Needed: the fixed axle for the belt pulley at a flipper's tip. The pulley is 44 mm wide and turns on two ball bearings, 10 x 26 x 8 mm, set flush with its ends. Outside each bearing comes a 5 mm sleeve, then a cheek 3 mm thick with a bore of 9.98 mm, which must grip the axle. The outer faces of the cheeks are 60 mm apart and slide on the flipper's side plates, so nothing may stand beyond them.

With the robot on two flippers, one tip carries 181 N, and the belt can pull up to 680 N lengthwise on the pulley. It works close to the floor in dust and wood chips, and nobody greases it. We use four a year.

The bearings settle the diameter, and strength isn't in question. The two loads together make 704 N. Half of that, 352 N, acts 10.5 mm from the cheek's middle: 3,700 N mm on a 10 mm section is 38 MPa.

So the work is in the shoulders and fits. A collar 13 mm in diameter and 28 mm long stands between the bearings and sets their distance; it touches only the inner rings. Both ends are turned to 10.005 mm, a light press in the bearings and 0.025 mm over the cheeks' bores, which hold the axle still without a nut or circlip. The length is 60 mm, flush with the cheeks, and the ends have 0.5 mm lead-ins for pressing.

I choose stainless 303 because it turns easily and needs no plating, which would upset the pressed fits.

The part in build123d (millimetres):

```python
"""Tip axle."""

from build123d import *

FLIPPER_W = 66
LEAD_IN = 0.5
K5 = 0.005
FLIPPER_T = 3
FLIPPER_INSIDE = FLIPPER_W - 2 * FLIPPER_T
TIP_BEARING = (10, 26, 8)  # 6000
TIP_PULLEY_W = 44
TIP_COLLAR_D = 13


def turned(*corners):
    """Half section for a revolve about Z, from corners (diameter, z) or (diameter, z, chamfer)."""
    points = []
    for before, here, after in zip(corners[-1:] + corners[:-1], corners, corners[1:] + corners[:1]):
        at = Vector(here[0] / 2, here[1])
        points += [at + (Vector(n[0] / 2, n[1]) - at).normalized() * here[2] for n in (before, after)] if len(here) > 2 else [at]
    return Plane.XZ * Face(Wire.make_polygon(points))


def pin_blank(end_d, middle_d, middle_l):
    half, d = FLIPPER_INSIDE / 2, end_d + K5
    return turned((0, -half), (d, -half, LEAD_IN), (d, -middle_l / 2), (middle_d, -middle_l / 2), (middle_d, middle_l / 2), (d, middle_l / 2), (d, half, LEAD_IN), (0, half))


def tip_axle_blank():
    return pin_blank(TIP_BEARING[0], TIP_COLLAR_D, TIP_PULLEY_W - 2 * TIP_BEARING[2])


with BuildPart() as axle:
    revolve(tip_axle_blank(), Axis.Z)

result = axle.part
```
